Four soft end stops go into each linear motor stage, 1,600 a year, and they work in pairs: a pair must stand a 250 N shove by hand and absorb a runaway table with 0.53 J, in room air at 10 to 35 °C. Each lies in a metal trough 5.5 mm wide and 8 mm deep, whose closed end has corners of 2.5 mm radius; 8.4 mm from that end, one wall and most of the floor stop. Measured from that end, the floor and the centreline, a flat metal paddle must first touch the stop at 12.03 mm; the paddle covers heights from 1 to 9.8 mm and reaches 3.75 mm to one side and 2.25 mm to the other, while a moving rail passes 10.3 mm above the floor.

Each stop takes 125 N of the shove and about 0.27 J of the runaway, so it should be a solid block that gives a little. I cut it by water jet from 8 mm polyurethane sheet of 90 Shore A, as a laser would char the edge that is bonded and give off poisonous fumes; a flat outline needs no mould, which suits 1,600 a year.

The paddle covers 4.75 × 7 = 33 mm² of it, so 125 N gives about 3.8 MPa. I estimate that a runaway squeezes it by 2 mm of its 12.03 mm length, still to be tested. It is 5 mm wide, which leaves 0.25 on each side in the trough for it to bulge, and its front 3.6 mm reaches past the main floor. At 8 mm high it is level with the trough and stays 2.3 below the moving rail.

The back end has the same curve as the end of the trough and is bonded there. A blow then only presses on the joint. The front corners have a 0.5 mm radius.

The part in build123d (millimetres):

```python
"""Buffer. Its round end, at the origin, is bonded in the end of a trough."""

from build123d import *

TRAVEL, OVERTRAVEL = 25, 4.5  # the table's travel, and how far past either end of it the table touches a stop
STROKE = TRAVEL + 2 * OVERTRAVEL
OPEN = 62  # the trough's outline runs on this far, well past the front of the stop
SLOT_W = 5.5
SLOT_R = 2.5
TROUGH_END = 32
BAR_T = 6
BAR_FIT = 0.06
BUFFER_L = TROUGH_END - STROKE / 2 - (BAR_T - BAR_FIT) / 2
BUFFER_W, BUFFER_H = 5, 8


def patch(x0, x1, y0, y1, radius=0):
    with BuildSketch() as plan:
        with Locations(((x0 + x1) / 2, (y0 + y1) / 2)):
            Rectangle(abs(x1 - x0), abs(y1 - y0))
        if radius:
            fillet(plan.vertices(), radius)
    return plan.sketch


def slot(x0, x1, y):
    return patch(x0, x1, y - SLOT_W / 2, y + SLOT_W / 2, SLOT_R)


with BuildPart() as buffer:
    extrude(slot(-OPEN, 0, 0) & patch(-BUFFER_L, 1, -BUFFER_W / 2, BUFFER_W / 2, 0.5), BUFFER_H)

result = buffer.part
```
